Keep fingers and stray leads off the robot's power board, with every plug reachable from above. Datum: centre of the board's top face, x forward, z up, mm.

The board is 100×96×1.6, with M3 holes at (±46,±44) over threaded posts, 9 mm across. The brace below it lies at z=-7.6. Warm relays fill 37×39 round (12,9), and a 10 mm capacitor stands at (-16,33), both up to z=20. Everything else without an opening stays under z=3.

Openings needed, x by y: elbows (-43.5,±33) 5.4×11.6; shoulders (-43.3,±18) and pan (-43.3,0) 10×16.6; tilt (-24,-44.5) 11.6×5.4; supply (22,41) 16.8×9.2; stop (-4,-43.5) 18.5×6.8; converter (43.3,-8) 10×8.8; USB (43.1,-32) 14×15; fuse (38,24) 7×21; lamp (-2,38) 5.6 round.

Frame struts stand beyond y=±60. The brace's screw heads, 5.5 mm across, stand at (-36,±54) and (8,±54), up to z=-6.6. Five a year.

Most of the board is low, so the roof lies only 3.6 mm above it and the sockets stand through. Over the relays it rises into a hood, 39 × 41 mm inside and 22 mm high, with a 12 mm turret for the capacitor. Five slots, 12 × 1.2 mm, in the hood's front let warm air out.

The wall is 1.6 mm, with 0.8 mm of play round the board. The skirt ends 0.3 mm above the brace, so the sides are closed and the cover still seats on the board. It does so on four 7 mm bosses, through which one set of M3 screws holds both board and cover. A 0.5 mm chamfer inside the lower edge guides it on.

It is sintered in PA12, open side up. The stepped roof would need supports in filament, and nylon bears the relays' warmth.

CAD program (CadQuery, mm):

```python
"""Board cover."""

import cadquery as cq

GAP = 0.3  # between printed pieces
LEAD = 0.5  # lead-in chamfers
CLEAR = {2: 2.3, 2.2: 2.5, 2.5: 2.9, 2.9: 3.2, 3: 3.4, 5: 5.5}  # clearance holes
POWER_BOARD = (100, 96)
POWER_HOLES = (92, 88)
POWER_SOCKETS = {"left elbow": (-43, 33), "left shoulder": (-43, 18), "pan": (-43, 0), "right shoulder": (-43, -18), "right elbow": (-43, -33),
                 "tilt": (-24, -44), "supply": (22, 41), "stop": (-4, -43), "converter": (43, -8), "usb": (42, -32)}
FUSE_AT = (38, 24)
CAPACITOR_AT, LAMP_AT = (-16, 33), (-2, 38)
GUARD_T = 1.6
GUARD_PLAY = 0.8
GUARD_ROOM = 3.6
HOOD_AT, HOOD, TURRET_D, HOOD_VENTS = (12, 9), (39, 41, 22), 12, (5, 4, 12, 1.2)  # inside, over relays and capacitor; count, pitch, long, wide
SOCKET_WINDOWS = {"elbow": (-0.5, 0, 5.4, 11.6), "shoulder": (-0.3, 0, 10, 16.6), "pan": (-0.3, 0, 10, 16.6), "tilt": (0, -0.5, 11.6, 5.4), "supply": (0, 0, 16.8, 9.2),
                  "stop": (0, -0.5, 18.5, 6.8), "converter": (0.3, 0, 10, 8.8), "usb": (1.1, 0, 14, 15)}  # middle, from the pins', and size
FUSE_WINDOW, LAMP_WINDOW = (7, 21), 5.6  # for the ATO holder and a 5 mm LED
BOARD_T = 1.6
BOARD_R = 2
BOARD_POST = 6


def rounded_block(at, size, r, height):
    """A block with rounded upright edges, standing on the middle of its base."""
    return cq.Workplane("XY", origin=at).rect(*size).extrude(height).edges("|Z").fillet(r)


def form(wall):
    """The room over the board, or the outside, so much larger."""
    skirt = GAP - BOARD_T - BOARD_POST
    tray_size = [size + 2 * (GUARD_PLAY + wall) for size in POWER_BOARD]
    tray = rounded_block((0, 0, skirt), tray_size, BOARD_R + GUARD_PLAY + wall, GUARD_ROOM + wall - skirt)
    hood = rounded_block((*HOOD_AT, 0), (HOOD[0] + 2 * wall, HOOD[1] + 2 * wall), BOARD_R + wall, HOOD[2] + wall)
    turret = cq.Workplane("XY", origin=(*CAPACITOR_AT, 0)).circle(TURRET_D / 2 + wall).extrude(HOOD[2] + wall)
    return tray.union(hood).union(turret)


cover = form(GUARD_T).cut(form(0))

windows = cq.Workplane("XY", origin=(0, 0, GUARD_ROOM))
for name, (x, y) in POWER_SOCKETS.items():
    dx, dy, *size = SOCKET_WINDOWS[name.split()[-1]]
    windows = windows.moveTo(x + dx, y + dy).rect(*size)
windows = windows.moveTo(*FUSE_AT).rect(*FUSE_WINDOW).moveTo(*LAMP_AT).circle(LAMP_WINDOW / 2)
cover = cover.cut(windows.extrude(GUARD_T))

vents = (  # the vents look forward, into the belly
    cq.Workplane("YZ", origin=(HOOD_AT[0] + HOOD[0] / 2, 0, (HOOD[2] + GUARD_ROOM + GUARD_T) / 2))
    .rarray(HOOD_VENTS[1], 1, HOOD_VENTS[0], 1)
    .slot2D(*HOOD_VENTS[2:], 90)
    .extrude(GUARD_T)
)
cover = cover.cut(vents)

rim = cover.faces("<Z").val().innerWires()[0]
cover = cover.newObject(rim.Edges()).chamfer(LEAD)

bosses = (  # the same screws hold the board, through these
    cq.Workplane("XY")
    .rect(*POWER_HOLES, forConstruction=True)
    .vertices()
    .circle(7 / 2)
    .extrude(GUARD_ROOM + GUARD_T)
)
cover = (
    cover.union(bosses)
    .copyWorkplane(cq.Workplane("XY", origin=(0, 0, GUARD_ROOM + GUARD_T)))
    .rect(*POWER_HOLES, forConstruction=True)
    .vertices()
    .hole(CLEAR[3])
)

result = cover
```
